A planetary gearbox needs a driving pinion, 30,000 a year, that sits on a motor's plain shaft end, ground to 5.002 mm with a 0.3 mm chamfer, and turns 5.18 times for each turn of the planet carrier. Its three planets have 17 teeth of module 0.5, 20° pressure angle and 0.2 profile shift; they roll in a fixed 46-tooth ring on a 7.25 mm radius, with 0.09 mm of backlash a mesh, and their 7 mm wide teeth begin 2.1 mm beyond the shaft's end. Measured from that end, a bearing stands 7 mm back and the carrier 9.5 mm ahead, and the openings round the shaft are at least 10.8 mm wide up to the planets; the pinion runs in grease at up to 207 rpm and must take 4 / 5.18 = 0.77 N m either way.

The ratio fixes the teeth: 1 + 46/11 = 5.18, so eleven. Unshifted, 11 and 17 teeth would mesh at 7.0 mm; a profile shift of 0.36 here, with the planets' 0.2, suits the 7.25 mm radius.

The root circle is then only 4.6 mm across, less than the shaft, so the teeth cannot be bored to fit over it. They stand in front of a 10 mm hub, which ends 0.6 mm short of the planets. The teeth cover 6.9 mm of the planets' width and stop 0.5 mm before the carrier.

The hub's 4.987 mm bore is pressed on 0.015 mm tight and bonded. At 0.77 N m the joint carries 308 N over pi x 5 x 6.2 = 97 mm², or 3.2 MPa; knocks are still to be tested. The bore's floor sets the depth, and a 1.5 mm vent lets trapped air out.

The blank is pressed with all its teeth in one stroke and then sintered, which suits 30,000 a year. The steel is hardened for the tooth contact, then the bore is ground.

The part in build123d (millimetres):

```python
"""Sun gear. z = 0 is the hub's open end; the shaft's end comes to z = 6.5, and the planets and carrier lie toward +z."""

from math import acos, cos, degrees, pi, radians, sin, tan
from build123d import *

JOURNAL_FIT = 0.002
SHAFT_D = 5
MODULE = 0.5
PRESSURE_ANGLE = 20
ADDENDUM = 0.95
DEDENDUM = 1.25
BACKLASH = 0.09
SUN_TEETH = 11
SUN_SHIFT = 0.36
HUB_D, HUB_L, HUB_BORE_L, HUB_FIT, VENT_D, SUN_W = 10, 8, 6.5, 0.015, 1.5, 7.5
CUT = Mode.SUBTRACT


def polar(r, angle):
    return r * cos(radians(angle)), r * sin(radians(angle))


def disc(d, z0, z1, mode=Mode.ADD):
    """A round boss or hole between two heights."""
    with Locations((0, 0, (z0 + z1) / 2)):
        Cylinder(d / 2, abs(z1 - z0), mode=mode)


def gear_outline(teeth, shift, addendum=ADDENDUM, dedendum=DEDENDUM, thinning=BACKLASH / 2):
    """Involute spur teeth with round roots, the first tooth on +x."""
    alpha, pitch_r = radians(PRESSURE_ANGLE), MODULE * teeth / 2
    base_r = pitch_r * cos(alpha)
    tip_r, root_r = pitch_r + MODULE * (shift + addendum), pitch_r + MODULE * (shift - dedendum)
    foot_r, step = max(base_r, root_r), 360 / teeth
    at_base = (pi / 2 + 2 * shift * tan(alpha) - thinning / MODULE) / teeth + tan(alpha) - alpha
    radii = [foot_r + (tip_r - foot_r) * (i / 4) ** 1.5 for i in range(5)]
    flank = [(r, degrees(at_base - tan(acos(base_r / r)) + acos(base_r / r))) for r in radii]
    tooth = [*[(r, -half) for r, half in flank], (tip_r, 0), *flank[::-1], (root_r, step / 2), (foot_r, step - flank[0][1])]
    with BuildSketch() as outline:
        with BuildLine():
            for middle in (i * step for i in range(teeth)):
                points = [polar(r, middle + angle) for r, angle in tooth]
                for i in range(0, len(points) - 1, 2):
                    ThreePointArc(points[i:i + 3])
        make_face()
    return outline.sketch


def sun_compact(grinding):
    """The roots of the teeth lie inside the shaft's diameter, so the sun has a hub, pressed on to the floor of its bore."""
    with BuildPart() as sun:
        disc(HUB_D, 0, HUB_L)
        disc(SHAFT_D + JOURNAL_FIT - HUB_FIT - 2 * grinding, 0, HUB_BORE_L, CUT)
        with BuildSketch(Plane.XY.offset(HUB_L)):
            add(gear_outline(SUN_TEETH, SUN_SHIFT))
        extrude(amount=SUN_W)
    return sun.part


with BuildPart() as sun:
    add(sun_compact(0))
    Hole(VENT_D / 2)

result = sun.part
```
